This plate carries the permanent magnets of a linear motor stage. Two lie end to end in each stage, so we need 1,200 a year. Each holds 34 block magnets, 12 mm along the travel, 40 across and 4 thick, alternately north and south at a pitch of 15. The second plate sits 510 mm on from the first and must continue the alternation; a plate fitted end for end would break it.

It lies on a milled aluminium floor, 62 wide and 10 thick, which you may tap where you like. Measured from that floor, the underside of the moving motor passes at 10.2: an iron face 40 wide in a resin body 59 wide. The magnetic gap is 0.8. The motor is 161 long, pulls up with at most 2,000 N and pushes along with 355 N. Clean air, 5 to 40 °C.

The gap settles the thickness: 10.2 less 0.8 and the 4 mm magnet leaves 5.4 under the magnets. The plate must also return their flux. Half a magnet, 6 mm, at no more than 1.3 T gives 1.3 × 6 / 5.4 = 1.4 T, which mild steel carries.

I start from flat bar, ground on both faces, and mill 34 seats 12.1 wide and 0.4 deep. The ribs left between them hold the pitch while the glue sets. Seats and holes are cut in one clamping, and nickel plating keeps off rust.

Twelve 4.5 mm holes for M4 screws stand 24.5 off the centreline, beyond the magnets. The heads end 0.8 below the resin body. The whole pattern is shifted 7.5 mm lengthwise, so a plate turned end for end misses the threads by 15. At 509.4 long it leaves a 0.6 joint, and the saw cut never sets the pole pitch.

CAD program (build123d, mm):

```python
"""Track plate."""

from typing import NamedTuple
from build123d import *

UP = (0, 0, 1)
STANDING, HANGING = (Align.CENTER, Align.CENTER, Align.MIN), (Align.CENTER, Align.CENTER, Align.MAX)
PITCH = {2: 0.4, 3: 0.5, 4: 0.7, 5: 0.8, 6: 1}


class Holes(NamedTuple):
    """Like holes in a face that looks toward `out`."""
    at: list
    out: tuple
    d: float
    depth: float
    kind: str = "drill"  # or tap, ream
    blind: bool = False
    head: tuple = ()  # counterbore: diameter, depth
    sink: float = 0  # 90 degree countersink: diameter
    drilled: float = 0  # depth, where the core hole goes on as a passage

    @property
    def pilot(self):
        """Diameter and depth as drilled."""
        under = {"drill": 0, "ream": 0.2, "tap": PITCH.get(self.d)}[self.kind]
        return round(self.d - under, 2), self.drilled or self.depth + self.blind * under * (5 if self.kind == "ream" else 3)


def grid(xs, ys, zs):
    return [(x, y, z) for x in xs for y in ys for z in zs]


def row(count, pitch):
    return [(i - (count - 1) / 2) * pitch for i in range(count)]


POLE = 15
POLES = 34
MAGNET_W = 12
TRACK_L, TRACK_W, TRACK_T, TRACK_GAP = POLE * POLES, 60, 5.4, 0.6
SEAT_W, RIB_H = MAGNET_W + 0.1, 0.4  # ribs between the magnets' seats keep the pole pitch
TRACK_HOLES = Holes(grid([x + POLE / 2 for x in row(6, 90)], row(2, 49), [TRACK_T]), UP, 4.5, TRACK_T)  # off centre, so a plate fits one way round only


def drill(*patterns):
    for holes in patterns:
        with Locations([Plane(p, z_dir=holes.out) for p in holes.at]):
            for d, depth in filter(None, [(holes.d, holes.depth), holes.blind and holes.pilot, holes.head]):
                Cylinder(d / 2, depth, align=HANGING, mode=Mode.SUBTRACT)
            if holes.sink:
                Cone(0, holes.sink / 2, holes.sink / 2, align=HANGING, mode=Mode.SUBTRACT)


with BuildPart() as plate:
    Box(TRACK_L - TRACK_GAP, TRACK_W, TRACK_T + RIB_H, align=STANDING)
    with Locations(grid(row(POLES, POLE), [0], [TRACK_T])):
        Box(SEAT_W, TRACK_W, RIB_H, align=STANDING, mode=Mode.SUBTRACT)
    drill(TRACK_HOLES)

result = plate.part
```
